A technician selects one of three supply paths on a rack panel by turning a switch, and must see at a glance which is set.

The knob has to:

- fit a 6 mm square steel shaft that ends 19 mm in front of the panel, with an M3 thread 9 mm deep in its end;
- turn 60° either way from level without rubbing on the panel;
- stand a torque of 5 N m from a hard pull;
- stay within 40 mm of the shaft's axis and 30 mm of the panel;
- show its direction by shape and by a mark;
- insulate the hand, and resist flame, since the switch carries 230 V;
- be held so that it cannot be pulled off by hand.

2,000 are needed a year.

Direction is shown by a bar across a round skirt, with a sloped nose and a pointer groove cut in it. The tail reaches 32 mm from the axis, so 5 N m needs about 156 N there.

Glass-filled V0 nylon insulates and resists flame, and injection moulding can form the bar, socket and groove in one shot. The groove runs out through the top of the bar, because an upper end on the nose's slope would lean 10° back under it and catch the mould by 0.1 mm as it opens along the shaft's axis. The underside is cored to 2 mm walls round a central hub, because a solid bar 16 mm thick would sink and cool slowly.

The socket is 6.15 mm square at its bottom and 18 mm deep, with draft. If each flat of the shaft bears evenly over half its width, 5 N m gives 5,000 / (4 × 3 × 18 × 1.5) = 15 MPa. The socket's depth also holds the skirt 1 mm off the panel.

An M3 screw clamps the 2.5 mm web above the socket against the shaft's end. Its head sits in an 8 mm bore, 4.5 mm deep, but is 2.4 mm high and stands on a 0.5 mm spring washer, so in an open bore a fingertip would touch it 1.6 mm down. It is bare metal on the switch's steel shaft, so a push-in cap of the knob's own nylon, moulded beside the knob in the same shot, covers it and insulates the hand. A tab 1.5 mm wide and 1 mm thick joins the two in the mould. The cap is 1.5 mm thick over the head, which leaves 0.1 mm between them when it is flush with the bar. Its rim, 1 mm thick and 2 mm deep, goes round the head. The rim is 8.15 mm across, and draft narrows the bore from 8.2 mm at its mouth to 8.04 mm at the rim's foot, so the rim grips by 0.1 mm there. The tab is cut off flush at both ends, because a stub on the rim would keep the cap out of the bore. The cap goes in once the screw is tight, and must be prised out to reach it again.

CAD program (FreeCAD, mm):

```python
"""Knob, and beside it on a tab the cap for its bore. The knob's nose points to -x, at the position that is set; z = 0 is the skirt's underside, 1 mm in front of the panel."""

import math

import FreeCAD as App
import Part
from FreeCAD import Vector

CLEAR_M3 = 3.4
SHAFT, SHAFT_L, KNOB_LIFT = 6, 19, 1  # square shaft, from the panel's face
SKIRT_D, SKIRT_RIM, SKIRT_H, KNOB_H = 38, 3.5, 5.5, 25
KNOB_SEAT, KNOB_BORE = 20.5, 8
CAP_D, CAP_T, CAP_RIM, CAP_RIM_H = KNOB_BORE + 0.15, 1.5, 1, 2  # the rim grips the narrower part of the bore
KNOB_WALL, KNOB_HUB, SOCKET = 2, 7.1, SHAFT + 0.15
GRIP_FOOT, GRIP_TOP = (-19.5, 32, 11, 16, 8), (-16, 29, 9, 12, 6)  # nose, tail, and widths at nose, shaft and tail
NOSE_TOP, NOSE_H = -9, 15
NOSE = App.Placement(
    Vector(NOSE_TOP, 0, KNOB_H),
    App.Rotation(Vector(0, 1, 0), Vector(), Vector(NOSE_H - KNOB_H, 0, NOSE_TOP - GRIP_TOP[0]), "ZXY"),
)


def rectangle(w, h, z, y=0):
    """A rectangular wire at height z, centred on (0, y)."""
    corners = [(-w / 2, -h / 2), (w / 2, -h / 2), (w / 2, h / 2), (-w / 2, h / 2), (-w / 2, -h / 2)]
    return Part.makePolygon([Vector(dx, y + dy, z) for dx, dy in corners])


def knob_bar(inset):
    """The bar, or with an inset the hollow in it."""
    sections = []
    for z, (nose, tail, a, b, c) in ((0, GRIP_FOOT), (KNOB_H - inset, GRIP_TOP)):
        x0, x1 = nose + inset, tail - inset
        y0, y, y1 = a / 2 - inset, b / 2 - inset, c / 2 - inset
        sections.append(
            Part.Wire(
                [
                    Part.Arc(Vector(x0, y0, z), Vector(0, y, z), Vector(x1, y1, z)).toShape(),
                    Part.makeLine(Vector(x1, y1, z), Vector(x1, -y1, z)),
                    Part.Arc(Vector(x1, -y1, z), Vector(0, -y, z), Vector(x0, -y0, z)).toShape(),
                    Part.makeLine(Vector(x0, -y0, z), Vector(x0, y0, z)),
                ]
            )
        )
    above_nose = Part.makeBox(100, 100, 50, Vector(-50, -50, -inset))
    above_nose.Placement = NOSE
    return Part.makeLoft(sections, True, True).cut(above_nose)


r = SKIRT_D / 2
profile = [(0, 0), (r, 0), (r - 0.2, SKIRT_RIM), (r - 2.5, SKIRT_H), (0, SKIRT_H), (0, 0)]
skirt = Part.Face(Part.makePolygon([Vector(x, 0, z) for x, z in profile])).revolve(
    Vector(0, 0, 0), Vector(0, 0, 1), 360
)
skirt = skirt.makeFillet(1.5, [e for e in skirt.Edges if abs(e.CenterOfMass.z - SKIRT_RIM) < 0.01])
bar = knob_bar(0)
bar = bar.makeFillet(1.2, [e for e in bar.Edges if e.CenterOfMass.z > 0.01])

# cored out round the hub
core = (
    Part.makeCone(r - KNOB_WALL, r - KNOB_WALL - 1, SKIRT_H - KNOB_WALL)
    .fuse(knob_bar(KNOB_WALL))
    .cut(Part.makeCone(KNOB_HUB, KNOB_HUB + 0.4, KNOB_H))
)

# pointer, cut from 0.4 mm above the nose; it runs out through the top of the bar, so that the mould can open
pointer = Part.makeLoft(
    [
        rectangle(1.8 + 2 * 0.4, 11 + 2 * 0.4, 0.4, 4.5),
        rectangle(1.8 - 2 * 0.4, 11 - 2 * 0.4, -0.4, 4.5),
    ],
    True,
    True,
)
pointer.Placement = NOSE

socket_l = SHAFT_L - KNOB_LIFT
mouth = SOCKET + 2 * socket_l * math.tan(math.radians(0.5))
socket = Part.makeLoft([rectangle(mouth, mouth, 0), rectangle(SOCKET, SOCKET, socket_l)], True, True)

# for the screw's head, and the push-in cap that covers it
bore = Part.makeCone(KNOB_BORE / 2, KNOB_BORE / 2 + 0.1, KNOB_H - KNOB_SEAT, Vector(0, 0, KNOB_SEAT))
screw_hole = Part.makeCylinder(CLEAR_M3 / 2, KNOB_SEAT)

# cap, drawn as it is moulded, with its rim down; it is cut from its tab and pushed into the bore until flush
cap_y = r + 8
tab_start, tab_end = r - KNOB_WALL / 2, cap_y - (CAP_D - CAP_RIM) / 2  # within the skirt's wall and the cap's rim
tab = Part.makeBox(1.5, tab_end - tab_start, 1, Vector(-1.5 / 2, tab_start, 0))
cap = (
    Part.makeCylinder(CAP_D / 2, CAP_RIM_H + CAP_T, Vector(0, cap_y, 0))
    .cut(Part.makeCylinder(CAP_D / 2 - CAP_RIM, CAP_RIM_H, Vector(0, cap_y, 0)))
    .fuse(tab)
)

result = skirt.fuse(bar).cut(core).cut(pointer).cut(socket).cut(bore).cut(screw_hole).fuse(cap).removeSplitter()
Part.show(result)
```
